Design the fixed spindle on which a crane's arm turns. Heights are from the underside of its carrier plate, upward.

- Plate: 20 mm thick, bore 100, eight M12 threads on a 132 mm circle. Under it lies a flange, 18 mm thick with a 160 mm bore, which the spindle must centre on.
- Two tapered bearings with 80 mm bore: cone backs at 42 and 286.25, cones 26 long. The upper one is set by an M75x2 nut, 13 high, on a 1.5 mm washer with a tongue 8 wide and 3.5 deep.
- A 100 mm shaft seal runs from 25 to 37.
- A slip ring sits in the top: body 33 x 44, flange 58 x 3, three M4 screws on a 48 mm circle. Its 8 mm cable goes down through the spindle.
- A disc turns above everything at 305.

Tilting moment 3.9 kN m, axial load 2.8 kN; 200 a year.

The worst section is the 80 mm shank at the lower cone. With a 23.5 mm bore for the cable, 3.9 kN m gives 78 MPa there, which C45 carries without hardening. I turn it from both ends and grind the seats.

The inner corner at 42 lies just where the stress is highest. If it were sharp, a crack could start there, and the seat couldn't be ground cleanly up to the shoulder. So it has a radius of 1.5 mm, which the cone's own 2.5 mm corner clears. The peak is then about 2.4 times 78, or 190 MPa, below the 275 MPa at which normalised C45 yields. The stress reverses when the arm swings to the other side, so for cracks the limit is lower: a ground C45 shaft this thick bears about 195 MPa either way without end. At this radius the corner counts in fatigue as 2.1 times 78, or 164 MPa, which holds with little to spare.

The 159.8 mm head, 20 thick, is the spigot in the flange and takes eight 13.5 mm screw holes. Above it a 99.97 mm land centres the plate and runs on to 38, so the seal works on it too. A 92 mm step gives the lower cone its shoulder at 42. The shank is 79.98, so that the upper cone slides when the nut sets it. A 72 mm relief comes before the thread.

The slip ring's seat lies 6 mm below the end at 303, so flange and button heads stay sunk under the turning disc. A slot 8 mm wide takes the washer's tongue, 0.5 deeper than it needs. The washer lies on the cone at 286.25, so the cutter's centre goes down to 285.75, and the slot has its full width from there up. If the centre stopped at 287.25, the slot's round end would leave 7.75 mm for the 8 mm tongue. The round end reaches down to 281.75, which takes 0.25 mm from the top of the upper cone's seat, over a width of 3 mm; the seat can spare that.

CAD program (FreeCAD, mm):

```python
"""Spindle."""

import math
import FreeCAD as App
import Part
from FreeCAD import Vector

THICK = 20
PITCH = {3: 0.5, 4: 0.7, 5: 0.8, 6: 1, 8: 1.25, 10: 1.5, 12: 1.75, 16: 2, 20: 2.5}
CLEAR = {3: 3.4, 4: 4.5, 5: 5.5, 6: 6.6, 8: 9, 10: 11, 12: 13.5, 16: 17.5, 20: 22}


def polar(r, angle):
    return r * math.cos(math.radians(angle)), r * math.sin(math.radians(angle))


def circle_of(r, count, first=0):
    return [polar(r, first + 360 * k / count) for k in range(count)]


SLEW_BEARING = (80, 140, 28.25, 26, 22)  # ISO 355, 30216: bore, outside, width, cone, cup
SPINDLE_BORE = 23.5
SPIGOT_D, SPINDLE_PILOT, SPINDLE_L = 160, 100, 303
LOWER_CONE, UPPER_CUP = 42, 258  # heights on the spindle
UPPER_CONE = UPPER_CUP + SLEW_BEARING[2]
SLEW_NUT = (75, 2, 98, 13, 104, 1.5, 8, 3.5)  # DIN 981 KM15, DIN 5406 MB15: thread, pitch, nut, its height, washer, its thickness, its tongue's width and depth
SPINDLE_SCREWS, SLIP_SCREWS, SLIP_DEPTH, TONGUE_PLAY = circle_of(66, 8), circle_of(24, 3, 60), 9, 0.5
SPINDLE_D = SLEW_BEARING[0] - 0.02
SHOULDER_R = 1.5  # rounds the inner corner under the lower cone, whose own corner is 2.5
SPINDLE_OUT = [(SPIGOT_D - 0.2, -THICK, 1), (SPIGOT_D - 0.2, 0, 0.5), (SPINDLE_PILOT - 0.03, 0), (SPINDLE_PILOT - 0.03, 38, 1), (92, 38), (92, LOWER_CONE, 0.5),
               (SPINDLE_D, LOWER_CONE), (SPINDLE_D, 283, 1), (72, 283), (72, 287), (75, 287), (75, SPINDLE_L, 1.5)]
SLIP_SEAT = SPINDLE_L - 6  # the slip ring's flange and screw heads lie sunk in the spindle
SPINDLE_IN = [(SPINDLE_BORE, -THICK, 1), (SPINDLE_BORE, SLIP_SEAT - 48), (34, SLIP_SEAT - 48), (34, SLIP_SEAT, 0.5), (59, SLIP_SEAT), (59, SPINDLE_L, 1)]


def turned_corners(outside, inside):
    """Half section (radius, z) from two lists of (diameter, z); a third number chamfers that corner."""
    ring = [(p[0] / 2, p[1], p[2] if len(p) > 2 else 0) for p in outside + inside[::-1]]
    corners = []
    for k, (r, z, cut) in enumerate(ring):
        if not cut:
            corners.append((r, z))
            continue
        for other in (ring[k - 1], ring[(k + 1) % len(ring)]):
            f = cut / math.dist((r, z), other[:2])
            corners.append((r + (other[0] - r) * f, z + (other[1] - z) * f))
    return corners


def half_section(outside, inside):
    points = [Vector(r, 0, z) for r, z in turned_corners(outside, inside)]
    return Part.Face(Part.makePolygon(points + points[:1]))


def holes(shape, z, points, d, depth):
    """Round holes that go down from a height."""
    return shape.cut([Part.makeCylinder(d / 2, depth, Vector(x, y, z - depth)) for x, y in points])


def tapped(shape, z, points, d, depth):
    """Blind threads, drilled three pitches deeper."""
    shape = holes(shape, z, points, d, depth)
    return holes(shape, z, points, round(d - PITCH[d] + 0.04, 1), depth + 3 * PITCH[d])


def slot_floor(nut):
    return nut[0] / 2 - nut[7] - TONGUE_PLAY


def tab_slot(nut, z0, z1):
    """The slot for a tab washer's tongue, left round at its end z0 by the cutter."""
    x, r = slot_floor(nut), nut[6] / 2
    top = z1 + r
    a, b = Vector(x, -r, z0), Vector(x, r, z0)
    c, d = Vector(x, r, top), Vector(x, -r, top)
    return Part.Face(Part.Wire([
        Part.Arc(a, Vector(x, 0, z0 - r), b).toShape(),
        Part.LineSegment(b, c).toShape(),
        Part.LineSegment(c, d).toShape(),
        Part.LineSegment(d, a).toShape(),
    ]))


part = half_section(SPINDLE_OUT, SPINDLE_IN).revolve(Vector(0, 0, 0), Vector(0, 0, 1), 360)
shoulder = [e for e in part.Edges if isinstance(e.Curve, Part.Circle)
            and abs(e.Curve.Radius - SPINDLE_D / 2) < 1e-4 and abs(e.Curve.Center.z - LOWER_CONE) < 1e-4]
part = part.makeFillet(SHOULDER_R, shoulder)
part = holes(part, 0, SPINDLE_SCREWS, CLEAR[12], THICK)
part = tapped(part, SLIP_SEAT, SLIP_SCREWS, 4, SLIP_DEPTH)
part = part.cut(tab_slot(SLEW_NUT, UPPER_CONE - 0.5, SPINDLE_L).extrude(Vector(7, 0, 0)))  # full width where the washer lies, and clear of the shank's outside

result = part
Part.show(result)
```
